A farm drone's frame is a rectangle of hollow beams, and this part is its right rear corner. Two go into each aircraft, 1,000 a year. Datum: the crossing of the beam axes, x outboard, y rearward, z up.

- Side beam: ends at y = -75. Cross beam: ends at x = -25. Both are 30 wide and 60 high outside, 25 x 50 mm inside, with 6.6 mm holes 10 and 30 mm from the end, top and bottom.
- Arm fork: seats at (67, 21), facing 40° rearward of outboard. It has a 29.9 mm spigot 3 mm high, and four M6 screws on a 34 mm square turned 12°, its forward side raised.
- Leg socket: below, at z = -30, M5 screws at (0, -15) and (0, -65).
- Hinge guard: at z = -30, M4 screws at (50, 7) and (60, 15.5).
- The right front corner is the same turned over about x, but its leg also hangs below.
- Power leads of 6 mm and thinner cables pass between all three openings.
- The rotor lifts 550 N, 765 mm from the fork's seat.
- Outdoors, with fertiliser.

The fork's seat takes 550 N × 0.765 m = 421 N m, and three directions meet in one piece, so I mill it from 6061-T6 and anodise it.

Two spigots, 24.5 x 49.4 mm and 38 mm long, enter the beams. The play takes up the extrusion's tolerance and leaves room for epoxy. Their length covers both rows of beam screws, which are tapped into them from above and below.

The fork's seat has a 30 mm recess for the spigot and four M6 threads 14 mm deep. Tilting about the seat's edge, the far pair carries about 4.2 kN a screw, well within an M6 screw's preload.

Bores of 18, 19 and 24 mm run in from the beams and the fork. They meet in a window milled right through the body, which takes out weight and lets fingers guide the leads round the corner. Its corners have a 6.5 mm radius for a stout cutter. Straight from the cutter, the edges where the bores break into the window and into each other are sharp, about 56° along the side bore, and the power leads turn over them; vibration would cut the insulation. So these edges are rounded to 1 mm by hand, with a burr through the window and the bores, before the part is anodised; the model shows them sharp. The bores' mouths are milled to the same radius.

The leg's M5 threads are on both faces, so the same piece turned over is the front corner.

The model, in CadQuery:

```python
"""Right node."""

import math
import cadquery as cq

ROTOR_XY = 813  # the rotors stand on a square, 2300 across the diagonal
SWEEP = 40  # arms against the cross axis
ROLL = 12  # hinge pins lean about the arm, so that the front arms fold under the rear ones
PITCH = {3: 0.5, 4: 0.7, 5: 0.8, 6: 1, 8: 1.25}
LEAD_IN = 0.5
BEAM_W, BEAM_H, BEAM_WEB, BEAM_FLANGE = 30, 60, 2.5, 5
RAIL_X, CROSS_Y = 160, 300
SIDE_L, CROSS_L = 450, 270
SPIGOT_L, SPIGOT_PLAY, SPIGOT_LEAD = 38, (0.5, 0.6), 1  # the play takes the extrusion's +-0.3 and leaves a bond line; the screws are tightened once the epoxy has cured
SIDE_WAY_D, CROSS_WAY_D = 18, 19
NODE_WINDOW, NODE_WINDOW_R = [(5, -57), (60, -12), (35.5, 17), (5, 3)], 6.5  # leaves walls of 7, at 50 MPa under full thrust
BEAM_SCREWS = (10, 30)  # from the beam's end
NODE_S = 765
FORK_W = 56
FORK_BOLT = 17
FORK_WAY_D = 24
PILOT_D = 30
WAY_R = 1  # at the mouths of the leads' bores; their edges at the window and at each other are drawn sharp, and rounded to this by hand before anodising
GUARD_SCREW_S = (787, 774)
LEG_TOP = (178, 260)
SOCKET_SCREW_Y = 25


def sin(degrees):
    return math.sin(math.radians(degrees))


def cos(degrees):
    return math.cos(math.radians(degrees))


def tan(degrees):
    return math.tan(math.radians(degrees))


def drill(plane, points, d, depth):
    return cq.Workplane(plane).pushPoints(points).circle(d / 2).extrude(depth)


def tap(plane, points, d, depth):
    """Blind threads, with the core hole three pitches deeper."""
    core_depth = depth + math.copysign(3 * PITCH[d], depth)
    return drill(plane, points, d, depth).union(drill(plane, points, d - PITCH[d], core_depth))


def level(z):
    return cq.Plane.named("XY", (0, 0, z))


def on_arm(s, v=0):
    """A point of the right rear arm, from the crossing of the beams; v is toward the middle of the machine."""
    return (ROTOR_XY - RAIL_X - s * cos(SWEEP) + v * sin(SWEEP), ROTOR_XY - CROSS_Y - s * sin(SWEEP) - v * cos(SWEEP))


NODE_SIDE, NODE_CROSS = SIDE_L / 2 - CROSS_Y, CROSS_L / 2 - RAIL_X
NODE_SOCKET = [(0, LEG_TOP[1] - CROSS_Y + s * SOCKET_SCREW_Y) for s in (-1, 1)]
NODE_FACE = cq.Plane(
    origin=(*on_arm(NODE_S), 0),
    xDir=(sin(SWEEP) * cos(ROLL), -cos(SWEEP) * cos(ROLL), sin(ROLL)),
    normal=(-cos(SWEEP), -sin(SWEEP), 0),
)
FORK_SCREWS = [(a * FORK_BOLT, b * FORK_BOLT) for a in (-1, 1) for b in (-1, 1)]
SPIGOT_SCREWS = [(0, NODE_SIDE - s) for s in BEAM_SCREWS] + [(NODE_CROSS - s, 0) for s in BEAM_SCREWS]
SIDE_WAY_L, CROSS_WAY_L = SPIGOT_L - NODE_SIDE + 3, SPIGOT_L - NODE_CROSS + 22


def make_spigot(shoulder):
    width = BEAM_W - 2 * BEAM_WEB - SPIGOT_PLAY[0]
    height = BEAM_H - 2 * BEAM_FLANGE - SPIGOT_PLAY[1]
    profile = cq.Sketch().rect(width, height).vertices().fillet(2)
    end = cq.selectors.NearestToPointSelector((shoulder.origin + shoulder.zDir * SPIGOT_L).toTuple())
    return cq.Workplane(shoulder).placeSketch(profile).extrude(SPIGOT_L).faces(end).chamfer(SPIGOT_LEAD)


def make_right_node():
    """The right rear node; turned over, it is the right front one."""
    half, inner, outer = BEAM_W / 2, on_arm(NODE_S, FORK_W / 2), on_arm(NODE_S, -FORK_W / 2)
    side_corner = (half, inner[1] - (inner[0] - half) * tan(SWEEP))
    cross_corner = (outer[0] - (outer[1] - half) / tan(SWEEP), half)
    node = (
        cq.Workplane(level(-BEAM_H / 2))
        .polyline([
            (-half, NODE_SIDE), (half, NODE_SIDE), side_corner, inner, outer, cross_corner,
            (NODE_CROSS, half), (NODE_CROSS, -half), (-half, -half),
        ])
        .close()
        .extrude(BEAM_H)
    )
    for corner, r in ((side_corner, 12), (cross_corner, 12), ((-half, -half), 8.5)):
        node = node.edges(cq.selectors.NearestToPointSelector((*corner, 0))).fillet(r)

    for shoulder in (
        cq.Plane.named("XZ", (0, NODE_SIDE, 0)),
        cq.Plane(origin=(NODE_CROSS, 0, 0), xDir=(0, 1, 0), normal=(-1, 0, 0)),
    ):
        node = node.union(make_spigot(shoulder))

    window = (
        cq.Workplane(level(-BEAM_H))
        .polyline(NODE_WINDOW)
        .close()
        .extrude(2 * BEAM_H)
        .edges("|Z")
        .fillet(NODE_WINDOW_R)
    )
    node = (
        node.cut(window)
        .cut(drill(cq.Plane.named("XZ", (0, NODE_SIDE - SPIGOT_L, 0)), [(0, 0)], SIDE_WAY_D, -SIDE_WAY_L))
        .cut(drill(cq.Plane.named("YZ", (NODE_CROSS - SPIGOT_L, 0, 0)), [(0, 0)], CROSS_WAY_D, CROSS_WAY_L))
        .cut(drill(NODE_FACE, [(0, 0)], FORK_WAY_D, 50))
        .cut(drill(NODE_FACE, [(0, 0)], PILOT_D, 3.5))
    )
    # a chamfer at the mouth of the pilot bore
    lead_in = cq.Solid.makeCone(PILOT_D / 2 + LEAD_IN, PILOT_D / 2, LEAD_IN, NODE_FACE.origin, NODE_FACE.zDir)
    node = node.cut(cq.Workplane(obj=lead_in))

    # the bores' mouths
    node = (
        node.edges("%CIRCLE")
        .filter(lambda e: e.IsClosed() and round(2 * e.radius(), 3) in (SIDE_WAY_D, CROSS_WAY_D, FORK_WAY_D))
        .fillet(WAY_R)
    )

    node = node.cut(tap(NODE_FACE, FORK_SCREWS, 6, 14))
    for side in (-1, 1):
        node = node.cut(tap(level(side * (BEAM_H / 2 - BEAM_FLANGE)), SPIGOT_SCREWS, 6, -side * 10.5))
        node = node.cut(tap(level(side * BEAM_H / 2), NODE_SOCKET, 5, -side * 12))
    return node.cut(tap(level(-BEAM_H / 2), [on_arm(s) for s in GUARD_SCREW_S], 4, 10))


result = make_right_node()
```
